At the lower back of an exoskeleton, one crosspiece hangs the whole torso frame on a ball joint and lets it widen by 20 mm a side. Datum is the ball's centre. The ball's seat meets the part 12.5 mm ahead of it, with M5 screws at ±14.5 mm and height 0. A steel stop pad takes M3 screws at ±12.5 mm, 18 down; spring posts take M4 at ±30 mm, 17 down. On each side a block with a slot of 18.5 × 8.5 mm, its floor in the plane of the seat's face, slides along it, centred 24 mm up and, at its narrowest, 69 mm out. Its latch tooth, 4 mm wide and leaning 25°, enters from below at 84 mm; its 4 mm stop pin stands at 85 mm, 9 mm above the slot's middle. Steps are 10 mm. The latch's grip swings in the plane of the part, from 4 mm below the ball's centre to 11 mm above, and comes as near as 35.8 mm to the middle. The load is 490 N and 70 N·m forward. Output is 150 a year.

Both sliding blocks and the ball's seat share one plane, so I cut the crosspiece from a single 8 mm 7075 plate. Laser cutting makes the bars and their notches in one pass; then the holes are drilled and tapped in a jig and the part is anodised.

Each bar is 18 × 8 mm. The forward moment twists it with half of 70 N·m: 35,000 / (0.25 × 18 × 8²) = 122 MPa of shear in the full section inboard of the block.

Three notches in each lower edge, at 84, 94 and 104 mm, give the width steps. Their flanks follow the tooth's lean, and their roots are rounded by 1.4 mm. In the upper edge a recess 2.3 mm deep meets the stop pin at both ends of the travel, so the block can't slide off. The bar runs on 7 mm past the last notch. The middle widens into a boss for seat and pad, with a window on each side.

I leave the bars without lightening holes. At the widest setting the block starts 75 mm out, so holes short of that would carry the whole twist, in the middle of the bar's face, where the shear is greatest. At the edge of a small hole the tension can reach four times the shear: 4 × 122 = 488 MPa, against a yield of about 500 MPa, which leaves nothing for a load that pulses with each stride. A row of five 3.4 mm holes in each bar would save only 2 g.

The model, in CadQuery:

```python
"""Yoke: the crosspiece on the ball joint.

The origin lies in the middle of the plate's thickness, 10 mm below the ball's centre and 16.5 mm ahead of it; x points to the wearer's left, y up, z forward.
"""

import cadquery as cq

SHEET = 8
SLOT_PLAY = 0.3
DOWEL = 4
WIDTH_TRAVEL = 20
NOTCH_PITCH = 10
BAR_W = 18
LATCH_OFF = 5.5
TOOTH_AT, TOOTH_LEAN, TOOTH_W, TOOTH_TOP = (-15, 7), 25, 4, 1.7  # the flanks are square to the pin, so that load doesn't lift the latch
NOTCH_R, NOTCH_PLAY, BAR_END = 1.4, 0.2, 7  # rounded roots, against fatigue; a bar runs on past its last notch
BLOCK_STOP = -16
YOKE_UP = 57
BALL_UP = 67
SEAT_UP = 12
SEAT_SCREWS = 29
LEAN_PAD_SCREW = (12.5, -18)
TIE_TOP = (30, -7)
TIE_SCREW = 4
YOKE_BAR = 34
YOKE_BLOCK_X = 69


def outline(corners):
    """A plate from corners (x, y) or (x, y, radius)."""
    plate = cq.Workplane("XY").polyline([c[:2] for c in corners]).close().extrude(SHEET / 2, both=True)
    for corner in corners:
        if len(corner) > 2:
            x, y, radius = corner
            plate = plate.edges(cq.selectors.NearestToPointSelector((x, y, 0))).fillet(radius)
    return plate


def box(x0, x1, y0, y1, radius):
    return [(x0, y0, radius), (x1, y0, radius), (x1, y1, radius), (x0, y1, radius)]


def notches(plate):
    """The latch's notches in the bar's lower edge, one for each width."""
    notch = outline(box(-TOOTH_W / 2 - NOTCH_PLAY, TOOTH_W / 2 + NOTCH_PLAY, -5, TOOTH_TOP + NOTCH_PLAY, NOTCH_R))
    notch = notch.rotate((0, 0, 0), (0, 0, 1), TOOTH_LEAN)
    x, y = YOKE_BLOCK_X - TOOTH_AT[0], YOKE_BAR - BAR_W / 2 - LATCH_OFF + TOOTH_AT[1]
    for shift in range(0, WIDTH_TRAVEL + 1, NOTCH_PITCH):
        plate = plate.cut(notch.translate((x + shift, y, 0)))
    return plate


def rack(plate):
    """A torso bar's notches, and on its other edge the recess whose ends meet the stop pin."""
    reach = DOWEL / 2 + 0.1
    stop = YOKE_BLOCK_X - BLOCK_STOP
    recess = box(stop - reach, stop + WIDTH_TRAVEL + reach, YOKE_BAR + BAR_W / 2 - DOWEL / 2 - SLOT_PLAY, YOKE_BAR + BAR_W / 2 + 3, 0.8)
    return notches(plate).cut(outline(recess))


def each_side(points):
    return [(side * x, y) for x, y in points for side in (1, -1)]


def make_yoke():
    low, high, end = YOKE_BAR - BAR_W / 2, YOKE_BAR + BAR_W / 2, YOKE_BLOCK_X - TOOTH_AT[0] + WIDTH_TRAVEL + BAR_END
    ball = BALL_UP - YOKE_UP
    boss = ball + SEAT_UP
    half = outline([(0, -14), (36, -12, 6), (34.5, low, 11), (end, low, 2), (end, high, 2), (35, high, 25), (10, boss, 12), (0, boss)])
    half = half.cut(outline([(21, -2, 3), (28.5, 0, 3), (28, 16, 3), (21, 14, 3)]))
    return (
        rack(half)
        .mirror("YZ", union=True)
        .faces(">Z").workplane(origin=(0, 0, 0))
        .pushPoints(each_side([TIE_TOP])).hole(TIE_SCREW)
        .faces(">Z").workplane(origin=(0, 0, 0))
        .pushPoints(each_side([(SEAT_SCREWS / 2, ball)])).hole(5)
        .faces(">Z").workplane(origin=(0, 0, 0))
        .pushPoints(each_side([(LEAN_PAD_SCREW[0], ball + LEAN_PAD_SCREW[1])])).hole(3)
    )


result = make_yoke()
```
